This part forms the white wells and outer body of a single-use 96-well cell culture plate, used at -20 to 50 °C; 1,000,000 are needed a year. From the centre of its base, it has 12 x 8 wells at 9 mm pitch with rims 14.35 mm up, each holding 300 µL under 1 mm of dry wall; a clear polystyrene sheet, 109 x 73 x 0.6 mm with 1 mm corners, closes them from below, its top face 3.85 mm up. Instruments locate a 127.76 x 85.48 mm flange, 6.1 mm high with at least 1.27 mm of flat on top, and a one-way lid fits over a body of 122.5 to 124.5 x 80.5 to 82.3 mm. Grippers squeeze the middle of the long sides with 26 N, 5 mm up, and identical plates stacked on top press with 20 N without touching the sheets.

With the sheet's top at 3.85 mm, the wells are 10.5 mm deep. Bores tapering from 6.7 to 6.2 mm hold 343 µL and release their mould pins.

I injection-mould the frame in white medical polystyrene, which can fuse to the sheet. A solid block would be 6 mm thick between diagonal wells and cool slowly, so the wells are separate 8 mm tubes in a recess 9 mm deep. A 1 mm web joins their feet and gives the sheet its land; ties 0.6 mm thick at the top brace them.

Flange, skirt and deck are 1.1 mm thick and cored from below. Sixteen ribs brace the skirt against the gripper. They end 1.5 mm above the base and rest on the lip of the plate below, which keeps the sheet 1.75 mm clear. Two corners cut by 7.5 mm key the lid.

Ejector marks on the web and deck, 77 and 15 of them, let the tubes be pushed evenly off their pins.

The model, in build123d:

```python
"""Frame. White first shot: flange, skirt, deck and 96 open chimneys."""

from math import radians, tan
from build123d import *

LENGTH, WIDTH, HEIGHT = 127.76, 85.48, 14.35
FLANGE_H, FLANGE_R = 6.1, 2
LEDGE_R = 0.15                          # both edges of the flange's top, which keeps over 1.27 of flat
BODY_L, BODY_W, BODY_R, KEY_CUT = 123.8, 82, 2.2, 7.5
LIP_W, LIP_H = 1.1, 0.5                 # round lip about the deck, level with the well rims
EDGE_R = 0.4
ROOT_R = 0.25                           # inside corners of recess, skirt and pocket
DRAFT, FINE_DRAFT = 1, 0.5              # on the skirt; on recess, chimneys, ties and ribs
WALL = 1.1                              # flange, skirt and deck
RECESS_L, RECESS_W, RECESS_R = 109, 73, 0.6     # catches spills between the chimneys
COLUMNS, ROWS, PITCH = 12, 8, 9
CHIMNEY_D, MOUTH_D, FLOOR_D = 8, 6.7, 6.2
WELL_DEPTH = 10.5                       # 343 µL to the brim, 330 µL stands 0.4 under it
TIE_T = 0.6                             # ties between the chimneys, level with the deck
WEB_T = 1                               # floor and walls of the recess
RIB_T, RIB_Z, RIB_SEAT, RIB_PITCH = 0.8, 1.5, 2.5, 22.5
LONG_RIBS, SHORT_RIBS = 5, 3
MARK_D, MARK_DEPTH, MARK_X, MARK_Y = 2.8, 0.1, 57, 38.1
FRONT_MARKS, BACK_MARKS = (-36, -18, 0, 18, 36), (-45, -18, 0, 18, 45)
LEFT_MARKS, RIGHT_MARKS = (-27, 0, 27), (-28.5, 28.5)
WEB_MARK_D = 2.5                        # ejectors on the web between every four wells strip the tubes off their pins
RELIEF_W, RELIEF_H, RELIEF_R = 5, 5, 1.5
RELIEF_DEPTH, SCAR_H = 0.25, 0.15
GATE_W, GATE_H, GATE_TOP = 3, 1.5, 3.5
SHEET_L, SHEET_W, SHEET_R, SHEET_T = 109, 73, 1, 0.6
DECK_Z = HEIGHT - LIP_H
CEILING_Z = DECK_Z - WALL
FLOOR_Z = HEIGHT - WELL_DEPTH
RECESS_Z = FLOOR_Z + WEB_T
BOTTOM_Z = FLOOR_Z - SHEET_T


def lean(height, angle=FINE_DRAFT):
    """How far a drafted wall moves over its height."""
    return height * tan(radians(angle))


def edges_at(builder, z):
    return builder.edges().filter_by(Plane.XY).filter_by_position(Axis.Z, z - 0.01, z + 0.01)


def wells():
    return GridLocations(PITCH, PITCH, COLUMNS, ROWS)


def sunk(outline, top, bottom, angle=FINE_DRAFT):
    """An outline extruded downward from top to bottom, narrowing by its draft."""
    with BuildPart() as plug:
        extrude(outline, amount=top - bottom, taper=angle)
        mirror(about=Plane.XY.offset(top / 2), mode=Mode.REPLACE)
    return plug.part


def body_outline(inset=0):
    """The body in plan, with the corners at A1 and H1 cut off."""
    with BuildSketch() as outline:
        Rectangle(BODY_L, BODY_W)
        chamfer(outline.vertices().group_by(Axis.X)[0], KEY_CUT)
        fillet(outline.vertices(), BODY_R)
        if inset:
            offset(amount=-inset)
    return outline.sketch


def well_block():
    """The tray that hangs from the deck, before its recess is cut."""
    with BuildSketch() as outline:
        RectangleRounded(RECESS_L + 2 * WEB_T, RECESS_W + 2 * WEB_T, RECESS_R + WEB_T)
    return sunk(outline.sketch, CEILING_Z, BOTTOM_Z)


def skirt_hollow():
    """The room under the flange, the deck and the well block."""
    with BuildPart() as hollow:
        with BuildSketch():
            RectangleRounded(LENGTH - 2 * WALL, WIDTH - 2 * WALL, FLANGE_R - WALL)
        extrude(amount=FLANGE_H - WALL, taper=DRAFT)
        with BuildSketch(Plane.XY.offset(FLANGE_H - WALL)):
            add(body_outline(WALL))
        extrude(amount=CEILING_Z - FLANGE_H + WALL, taper=DRAFT)
        add(well_block(), mode=Mode.SUBTRACT)
        fillet(edges_at(hollow, CEILING_Z) + edges_at(hollow, FLANGE_H - WALL) + edges_at(hollow, BOTTOM_Z), ROOT_R)
    return hollow.part


def skirt_rib(block_half, skirt_half):
    """One rib along +x, from the well block to the skirt."""
    with BuildPart() as rib:
        with BuildSketch(Plane.XZ):
            Polygon((block_half, CEILING_Z), (block_half, FLANGE_H), (block_half + 2 * WEB_T, FLANGE_H),
                    (skirt_half - WALL - RIB_SEAT, RIB_Z), (skirt_half, RIB_Z), (skirt_half, CEILING_Z), align=None)
        extrude(amount=RIB_T / 2, both=True)
        draft(rib.faces().filter_by(Axis.Y), Plane.XY.offset(CEILING_Z), -FINE_DRAFT)
    return rib.part


def chimney():
    """One well tube, with its share of the web."""
    foot = CHIMNEY_D / 2 + lean(HEIGHT - RECESS_Z)
    collar = foot + 1.5 * ROOT_R
    with BuildPart() as tube:
        with BuildSketch(Plane.XZ) as section:
            Polygon((MOUTH_D / 2, HEIGHT), (FLOOR_D / 2, FLOOR_Z), (collar, FLOOR_Z),
                    (collar, RECESS_Z), (foot, RECESS_Z), (CHIMNEY_D / 2, HEIGHT), align=None)
            chamfer(section.vertices().sort_by_distance((foot, RECESS_Z))[0], ROOT_R)  # root blend
        revolve(axis=Axis.Z)
    return tube.part


def gate_relief():
    """The shallow arch in the front flange, less the scar that stands in it."""
    back = Plane.XZ.offset(WIDTH / 2 - RELIEF_DEPTH) * Rot(X=FINE_DRAFT)
    with BuildPart() as relief:
        with BuildSketch(back):
            RectangleRounded(RELIEF_W, 2 * RELIEF_H, RELIEF_R)
        extrude(amount=2 * RELIEF_DEPTH)
        with BuildSketch(Plane.XY.offset(GATE_TOP - GATE_H)):
            with Locations((0, RELIEF_DEPTH - WIDTH / 2)):
                Rectangle(GATE_W, 2 * SCAR_H)
        extrude(amount=GATE_H, mode=Mode.SUBTRACT)
    return relief.part


def make_clear_bottom():
    """Clear second shot: a plain sheet, fused to the web all round each of the 96 floors."""
    with BuildPart() as bottom:
        with BuildSketch():
            RectangleRounded(SHEET_L, SHEET_W, SHEET_R)
        extrude(amount=SHEET_T, taper=DRAFT)
        fillet(edges_at(bottom, SHEET_T), ROOT_R)
    return bottom.part


with BuildPart() as ribs:
    with GridLocations(0, RIB_PITCH, 1, SHORT_RIBS), PolarLocations(0, 2):
        add(skirt_rib(RECESS_L / 2, LENGTH / 2))
    with GridLocations(RIB_PITCH, 0, LONG_RIBS, 1), PolarLocations(0, 2, start_angle=90):
        add(skirt_rib(RECESS_W / 2, WIDTH / 2))

with BuildPart() as frame:
    # flange and body
    with BuildSketch():
        RectangleRounded(LENGTH, WIDTH, FLANGE_R)
    extrude(amount=FLANGE_H, taper=DRAFT)
    with BuildSketch(Plane.XY.offset(FLANGE_H)):
        add(body_outline())
    extrude(amount=HEIGHT - FLANGE_H, taper=DRAFT)
    # deck, sunk inside the lip
    add(sunk(body_outline(LIP_W + lean(HEIGHT - FLANGE_H, DRAFT)), HEIGHT, DECK_Z, DRAFT), mode=Mode.SUBTRACT)
    fillet(edges_at(frame, HEIGHT), EDGE_R)
    fillet(edges_at(frame, FLANGE_H), LEDGE_R)
    add(gate_relief(), mode=Mode.SUBTRACT)
    # hollow skirt, braced against the well block
    add(skirt_hollow() - ribs.part, mode=Mode.SUBTRACT)
    # pocket for the clear bottom; the second shot's steel shuts on its rim
    with Locations((0, 0, BOTTOM_Z)):
        add(make_clear_bottom(), mode=Mode.SUBTRACT)
    # recess
    with BuildSketch(mode=Mode.PRIVATE) as recess:
        RectangleRounded(RECESS_L, RECESS_W, RECESS_R)
    add(sunk(recess.sketch, DECK_Z, RECESS_Z), mode=Mode.SUBTRACT)
    fillet(edges_at(frame, RECESS_Z), ROOT_R)
    # ties along the rows and the columns
    tie_root = TIE_T + 2 * lean(DECK_Z - RECESS_Z)
    for columns, rows, size in ((1, ROWS, (RECESS_L + WEB_T, tie_root)), (COLUMNS, 1, (tie_root, RECESS_W + WEB_T))):
        with BuildSketch(Plane.XY.offset(RECESS_Z)):
            with GridLocations(PITCH, PITCH, columns, rows):
                Rectangle(*size)
        extrude(amount=DECK_Z - RECESS_Z, taper=FINE_DRAFT)
    # chimneys, each in its hole through ties and web
    with BuildSketch(Plane.XY.offset(FLOOR_Z)):
        with wells():
            Circle((MOUTH_D + CHIMNEY_D) / 4)
    extrude(amount=HEIGHT, mode=Mode.SUBTRACT)
    with wells():
        add(chimney())
    # ejector marks
    with BuildSketch(Plane.XY.offset(DECK_Z)):
        with Locations(*[(x, -MARK_Y) for x in FRONT_MARKS], *[(x, MARK_Y) for x in BACK_MARKS],
                       *[(-MARK_X, y) for y in LEFT_MARKS], *[(MARK_X, y) for y in RIGHT_MARKS]):
            Circle(MARK_D / 2)
    extrude(amount=-MARK_DEPTH, mode=Mode.SUBTRACT)
    with BuildSketch(Plane.XY.offset(RECESS_Z)):
        with GridLocations(PITCH, PITCH, COLUMNS - 1, ROWS - 1):
            Circle(WEB_MARK_D / 2)
    extrude(amount=-MARK_DEPTH, mode=Mode.SUBTRACT)

result = frame.part
```
